Two of these rods, side by side, keep the tool plate of a 100 mm air slide level. Distances are from the end that sits in the plate.

- Plate: a seat 2 mm deep, 14.4 x 12.4 mm with rounded corners, and a 3.7 mm web. An M6 x 12 screw through the web is tightened to 8 N m, and the rod must not turn with it.
- Bushes: oil-filled bronze, 14.00 mm bore once fitted. With the slide fully out they lie at 104 to 124 mm and 155 to 169 mm.
- Load: 38.5 N across each rod, acting 60 mm ahead of the seated end. That point may drop 0.5 mm, play included.
- Speed up to 0.8 m/s, two shifts a day, no greasing, dry hall.
- Length: at most 190 mm, as the rod comes out behind the slide when it retracts.

The slide is built 5,000 times a year, so 10,000 rods.

Bending sets the diameter. At 13.96 mm the load point drops 38.5 x 164² x 229 / (3 x 200,000 x 1,864) = 0.21 mm, and 0.04 mm of play in the bushes adds 0.12 mm. A 12 mm rod would come to 0.51 mm. Stress hardly matters: 38.5 x 164 / 267 = 24 N/mm².

The rod is 171 mm long, so at full reach its end is still 2 mm past the rear bush.

Bronze wants a hard, smooth partner that doesn't rust. Stainless 420 is induction hardened to 52 HRC and ground centreless; one plain diameter from end to end suits that.

Two flats, 12 mm apart and 2.5 mm long, key the rod in the plate, so no tool has to grip the ground surface. The M6 thread is 10 mm deep, and the screw uses 8.3 mm of it. Both ends have a 0.5 mm chamfer, and the one at the plate leads the rod into the bushes.

CAD program (CadQuery, mm):

```python
"""Guide rod."""

import cadquery as cq

GUIDE_D = 14
PLAY = 0.04  # running and slip fits, off the shaft
EDGE = 0.3
M6 = (6, 1, 5)
TAP_ROOM = 2.5  # drilled beyond a blind thread
GUIDE_FLATS, GUIDE_FLATS_L = 12, 2.5  # key the rod in the plate
GUIDE_L = 171
GUIDE_THREAD = 10  # M6
GUIDE_CHAMFER = 0.5

flats = (
    cq.Workplane("XY")
    .rarray(1, GUIDE_FLATS + GUIDE_D, 1, 2)
    .rect(GUIDE_D, GUIDE_D)
    .extrude(GUIDE_FLATS_L)
)

rod = (
    cq.Workplane("XY")
    .circle((GUIDE_D - PLAY) / 2)
    .extrude(GUIDE_L)
    .edges("%CIRCLE")
    .chamfer(GUIDE_CHAMFER)
    .cut(flats)
    .faces("<Z")
    .workplane(origin=(0, 0, 0))
    .cskHole(M6[0], M6[0] + 2 * EDGE, 90, depth=GUIDE_THREAD)
    .faces("<Z")
    .workplane(origin=(0, 0, 0))
    .hole(M6[2], GUIDE_THREAD + TAP_ROOM)
)

result = rod
```
